This is the front wall of a battery box on a spraying cart. It keeps spray out and passes the load of a mast's lower mounting into the box. Yearly need: 150.

Datum: the box's centreline, at its bottom edge.
- The two side walls are 370 mm apart outside and 568 mm high. Each has a front flange folded 35 mm inward, on which this wall lies.
- A stiff bar behind the wall takes two M8 mast bolts, 36 mm to each side and 210 mm up.
- A hose clip's M5 screw goes in at 99 mm to the cart's right (the left, seen from outside), 370 mm up; one person fits it from outside.
- A snag at the mast's top brings 137 N here, square to the wall.
- Wet with spray and fertiliser outside.

With a stiff bar behind the mast bolts, the wall itself only has to close the box and carry 137 N out to its edges. A flat 1.5 mm sheet of DC01 does that, laser-cut without a fold and welded to the side walls' flanges before coating.

It is 364 mm wide, so each edge stops 3 mm short of the box's outside. There the flange's outer bend radius ends, and the sheet lies on flat metal. That leaves a 32 mm lap on each flange for the welds. The full 568 mm height closes the wall from bottom to top, with 3 mm corner radii.

Two 9 mm holes, 72 mm apart, let the M8 bolts through to the bar. The hose clip's point has a 6.4 mm hole for a pressed-in M5 nut, so that one person can fit the clip from outside.

The model, in build123d:

```python
"""Box front, seen from inside the box: its outer face lies on z = 0, and z points into the box."""

from build123d import *

SKIN = 1.5
PLATE = 6
CLEAR = {3: 3.4, 4: 4.5, 5: 5.5, 6: 6.6, 8: 9, 10: 11, 14: 15.5}  # clearance holes
CLINCH = {4: (5.4, 7.9, 2), 5: (6.4, 8.7, 2), 6: (8.7, 11, 4)}  # clinch nuts: hole, body, height
P_CLIPS = {4: 11, 10: 13, 14: 14}
DECK_TOP = 390
BOX_W = 370
BOX_TOP = 958
BOX_H = BOX_TOP - DECK_TOP
MAST_HOSE = 14
FRONT_CLIP = (113, 760)
POST_Z = (480, 2386)
SLEEVE_L = 50
SLEEVE_ZS, LIFT = (POST_Z[1] - SLEEVE_L / 2, 2020), 500
POST_PLATE = (104, 50)
POST_BOLT_X = 36
POST_PLATE_ZS = (600, SLEEVE_ZS[1] - SLEEVE_L / 2 - LIFT - POST_PLATE[1] / 2)  # heights of the mast's two mountings; this wall takes the lower one


def rel(points, origin):
    """Points of the cart's layout, measured from a piece's own origin."""
    return [tuple(a - b for a, b in zip(p, origin)) for p in points]


def circles(points, d, plane=Plane.XY):
    with BuildSketch(plane, mode=Mode.PRIVATE) as sketch:
        with Locations(*points):
            Circle(d / 2)
    return sketch.sketch


def holes(points, d, plane=Plane.XY, depth=2 * PLATE):
    """Round holes that reach so deep to both sides of the plane."""
    extrude(circles(points, d, plane), amount=depth, both=True, mode=Mode.SUBTRACT)


def outline(points, plane=Plane.XY, radius=0):
    with BuildSketch(plane, mode=Mode.PRIVATE) as sketch:
        Polygon(*points, align=None)
        if radius:
            fillet(sketch.vertices(), radius)
    return sketch.sketch


def oblong(u0, u1, v0, v1, plane=Plane.XY, radius=0):
    return outline([(u0, v0), (u1, v0), (u1, v1), (u0, v1)], plane, radius)


FRONT_WALL_W = BOX_W - 4 * SKIN
FRONT_CLIP_SCREW = (FRONT_CLIP[0] - P_CLIPS[MAST_HOSE], FRONT_CLIP[1])

with BuildPart() as wall:
    extrude(oblong(-FRONT_WALL_W / 2, FRONT_WALL_W / 2, 0, BOX_H, radius=3), amount=SKIN)
    holes([(x, POST_PLATE_ZS[0] - DECK_TOP) for x in (-POST_BOLT_X, POST_BOLT_X)], CLEAR[8])
    holes(rel([FRONT_CLIP_SCREW], (0, DECK_TOP)), CLINCH[5][0])

result = wall.part
```
